- Joins the lower edge of a large plastic front cover to a flat metal plate on a luggage robot.
- Datum: the screw's axis where it leaves the plate's top face.
- An M4 screw comes up through the plate.
- The cover's inner face stands 12.1 mm from the axis at plate level, and leans 1.5 degrees toward it going up. Nothing may show outside the cover.
- Load: 100 N upward, half of a 200 N strap pull on one side of the cover.
- The cover comes off for service, so the thread must last.
- Each robot has four: 80 a year.

With nothing to show outside, the block is bonded to the cover and screwed only to the plate. Its outer face therefore leans 1.5 degrees with the cover and leaves 0.1 mm for adhesive. A printed part gets that angle for nothing, where a milled one would need a second set-up.

It is 26 long and 20 high. The lower half of the face is drawn back, by 2 mm at the foot, so the upper half does the bonding: 26 × 10 = 260 mm², or 0.4 MPa at 100 N.

Threads cut in nylon would wear, so a 5 mm hole takes a metal M4 insert. The hole runs right through, and a long screw cannot bottom. Behind it 3.5 mm of wall remains.

The model, in FreeCAD:

```python
"""Leaning cleat. It stands on its seat; +x faces the cover, and the lower half of that face is drawn back."""

import math
import FreeCAD as App
import Part
from FreeCAD import Vector


def tan(degrees):
    return math.tan(math.radians(degrees))


LEAN = 1.5
CLEAT_L = 26
CLEAT_H = 20
CLEAT_REACH = 12
CLEAT_RELIEF = 2
INSERT_D = 5


face = lambda z, relief=0: Vector(CLEAT_REACH - z * tan(LEAN) - relief, CLEAT_L / 2, z)
corners = [
    Vector(-6, CLEAT_L / 2, 0),
    face(0, CLEAT_RELIEF),
    face(CLEAT_H / 2),
    face(CLEAT_H),
    Vector(-6, CLEAT_L / 2, CLEAT_H),
]
part = Part.Face(Part.makePolygon(corners + corners[:1])).extrude(Vector(0, -CLEAT_L, 0))

# Round the top back edge
back_edges = [e for e in part.Edges
              if abs(e.CenterOfMass.x + 6) < 1e-4 and abs(e.CenterOfMass.z - CLEAT_H) < 1e-4]
part = part.makeFillet(3, back_edges)

part = part.cut(Part.makeCylinder(INSERT_D / 2, CLEAT_H + 2, Vector(0, 0, -1)))

result = part
Part.show(result)
```
